- Job: the left half of a model spider's lower jaw, seen from the front. It carries no load but handling.
- Datum: midway between two horizontal pins that come from a central bar on its right. They are 8 mm apart, one above the other, 4.98 mm thick and 5.5 mm across their free beads, and reach 7.9 mm into the jaw. The beads need space to spring out at the end.
- The bar's side is 4.1 mm to the right of the datum.
- A connector behind the jaw reaches 3.9 mm forward of the pins' plane, from 8 to 32 mm below the datum and 3.9 mm to each side.
- A fang's upper edge rises from 33.9 mm below and 0.3 mm left of the datum to 25 mm below and 10.8 mm left. The jaw should meet it with a narrow, even gap.
- An axle's bush begins 8.3 mm above the datum.
- One a year.

The jaw only has to look right and clear its neighbours, so it is a thin shell: 1.4 mm, printed in resin as a single piece.

Its face is part of a cylinder of 45 mm radius, highest along an upright line through the datum, 5.7 mm forward of the pins' plane. The inside there is 4.3 mm forward, which just clears the connector at 3.9 mm. The lower edge runs parallel to the fang's, about 0.3 mm away. The shell's top ends 6 mm above the datum. The upper boss rises to 8 mm close behind the face, but only to 7.7 mm in the pins' plane, where it passes under the bush with 0.6 mm to spare.

Two bosses behind the shell take the pins from the bar's side. They are about 7 mm deep, so that the beads spring out behind them and hold the jaw without screws. Two pins also keep it from turning. A round window and two shallow marks, 0.4 mm deep, dress the face.

The part in build123d (millimetres):

```python
"""Jaw left. The origin is the brief's datum; x points up, y to the left as seen from the front, and z forward.
JAW gives the right half, with x downward, which is mirrored at the end."""

import functools
import math
from collections import namedtuple
from build123d import *

PITCH = 8
BEAM_W, BEAM_T = 7.4, 7.8
GAP = 0.1  # each piece stays this far inside its module
HOLE = 4.9
RECESS, RECESS_DEPTH, LEAD_IN = 5.8, 0.7, 0.3  # the recess has a sloping floor, which leads a pin in
CATCH = 3.0  # from the middle of a side hole to the wall behind which a pin's beads spring out
AXLE = 4.8
AXLE_ARM = 1.8
AXLE_GRIP, CROSS_FLARE = 0.08, 0.3
CROSS_GRIP = {"cross": AXLE_GRIP, "gear cross": AXLE_GRIP, "light cross": 0.05}  # thin rings bear less
WALL = 1.2
SHELL = 1.4
MARK_DEPTH = 0.4
X, Y, Z = Vector(1, 0, 0), Vector(0, 1, 0), Vector(0, 0, 1)
Bore = namedtuple("Bore", "kind plane")


def hole(kind, x, y, z=0, mouth=Z, across=None):
    across = across or (X if abs(mouth.Z) > 0.9 else Z)
    return Bore(kind, Plane((x * PITCH, y * PITCH, z * PITCH), x_dir=across, z_dir=mouth))


def cross_section(grow):
    with BuildSketch() as section:
        Rectangle(2 * AXLE, AXLE_ARM + grow)
        Rectangle(AXLE_ARM + grow, 2 * AXLE)
        Circle((AXLE + grow) / 2, mode=Mode.INTERSECT)
    return section.sketch


@functools.cache
def hole_shape(kind):
    floor = BEAM_T / 2 - RECESS_DEPTH
    mouth = [(HOLE / 2, floor - LEAD_IN), (RECESS / 2, floor), (RECESS / 2, PITCH / 2), (0, PITCH / 2)]
    far_end = {"pin": [(r, -z) for r, z in mouth[::-1]], "side": [(0, -CATCH - GAP), (HOLE / 2, -CATCH - GAP)]}
    with BuildPart() as tool:
        if kind in far_end:
            with BuildSketch(Plane.XZ):
                Polygon(*far_end[kind], *mouth, align=None)
            revolve(axis=Axis.Z)
        elif kind == "socket":
            extrude(cross_section(-AXLE_GRIP).moved(Pos(0, 0, -PITCH / 2)), amount=PITCH)
        else:
            extrude(cross_section(-CROSS_GRIP[kind]), amount=PITCH / 2, both=True)
        for side in (-1, 1) if kind == "gear cross" else ():
            throat, mouth = cross_section(-2 * GAP), cross_section(2 * CROSS_FLARE)
            loft([throat.moved(Pos(0, 0, side * (PITCH / 2 - 2 * CROSS_FLARE))).face(), mouth.moved(Pos(0, 0, side * PITCH / 2)).face()], ruled=True)
    return tool.part.solid()


def bores(holes):
    return [hole_shape(h.kind).moved(h.plane.location) for h in holes]


Fairing = namedtuple("Fairing", "radius crest_y crest_z outline holes windows marks rim", defaults=((), (), ()))
JAW = Fairing(45, 0, 5.7, [(-6, -3.9), (31, -3.9), (33.5, 0.3), (16, 21), (-6, 22, -0.6)], [hole("side", x, 0, mouth=-Y) for x in (-0.5, 0.5)], [(4, 16)],
              [(6.5, 1, 3.6, 3.6, 0), (3, -3.9, 22, 3, 0)])
RIM_D = 4.4


def arch(shape, drop):
    """All that lies under the fairing's outer face, or under its inner one with drop = SHELL."""
    with BuildPart() as part:
        with Locations((0, shape.crest_y, shape.crest_z - shape.radius)):
            Cylinder(shape.radius - drop, 20 * PITCH, rotation=(0, 90, 0))
    return part.part


def fairing(shape):
    cuts, outer, inner, middle = bores(shape.holes), arch(shape, 0), arch(shape, SHELL), arch(shape, SHELL / 2)
    under_marks = arch(shape, MARK_DEPTH)
    with BuildPart() as marks:
        for x, y, long, wide, angle in shape.marks:
            with BuildSketch(Plane.XY.offset(shape.crest_z + 1)):
                with Locations((x, y)):
                    SlotOverall(long, wide, rotation=angle) if long > wide else Circle(wide / 2)
            extrude(amount=shape.radius, dir=-Z)
        if shape.marks:
            add(under_marks, mode=Mode.SUBTRACT)
            cuts.append(marks.part)
    with BuildPart() as mount:
        for h in shape.holes:
            if h.kind == "cross":
                with BuildSketch(Plane.XY.offset(-BEAM_T / 2)):
                    Circle(BEAM_W / 2)
                extrude(amount=BEAM_T)
                continue
            reach = PITCH / 2 + WALL if h.kind == "socket" else CATCH
            with BuildSketch(Plane(h.plane.origin + h.plane.z_dir * BEAM_T / 2, x_dir=Z.cross(h.plane.z_dir), z_dir=h.plane.z_dir)):
                Circle(BEAM_W / 2)
                with Locations((0, PITCH / 2)):
                    Trapezoid(BEAM_W + 1, PITCH, 86.4, rotation=180)
            extrude(amount=-BEAM_T / 2 - reach)
            with BuildSketch(Plane(h.plane.origin - h.plane.z_dir * (reach + PITCH) - Z * PITCH, x_dir=h.plane.z_dir, z_dir=Z)):
                Rectangle(2 * PITCH + 0.24, 2 * PITCH)
            extrude(amount=2 * PITCH, mode=Mode.SUBTRACT)
        add(middle, mode=Mode.INTERSECT)
    with BuildPart() as part:
        with BuildSketch(Plane.XY.offset(shape.crest_z + 1)):
            with BuildLine():
                for a, b in zip([shape.outline[-1], *shape.outline], shape.outline):
                    if len(b) == 3:
                        SagittaArc(a[:2], b[:2], b[2])
                    else:
                        Line(a[:2], b[:2])
            make_face()
            for window in shape.windows:
                with Locations(window):
                    Circle(RECESS / 2, mode=Mode.SUBTRACT)
        extrude(amount=shape.radius, dir=-Z)
        add(outer, mode=Mode.INTERSECT)
        add(inner, mode=Mode.SUBTRACT)
        add(mount.part)
        if shape.rim:
            with BuildLine() as path:
                Spline(*[(x, y, shape.crest_z - shape.radius + math.sqrt((shape.radius - RIM_D / 3) ** 2 - (y - shape.crest_y) ** 2)) for x, y in shape.rim])
            with BuildSketch(Plane(path.line @ 0, z_dir=path.line % 0)):
                Circle(RIM_D / 2)
            sweep()
        add(cuts, mode=Mode.SUBTRACT)
    return part.part


right = fairing(JAW)

with BuildPart() as part:
    mirror(right, about=Plane.YZ)

result = part.part
```
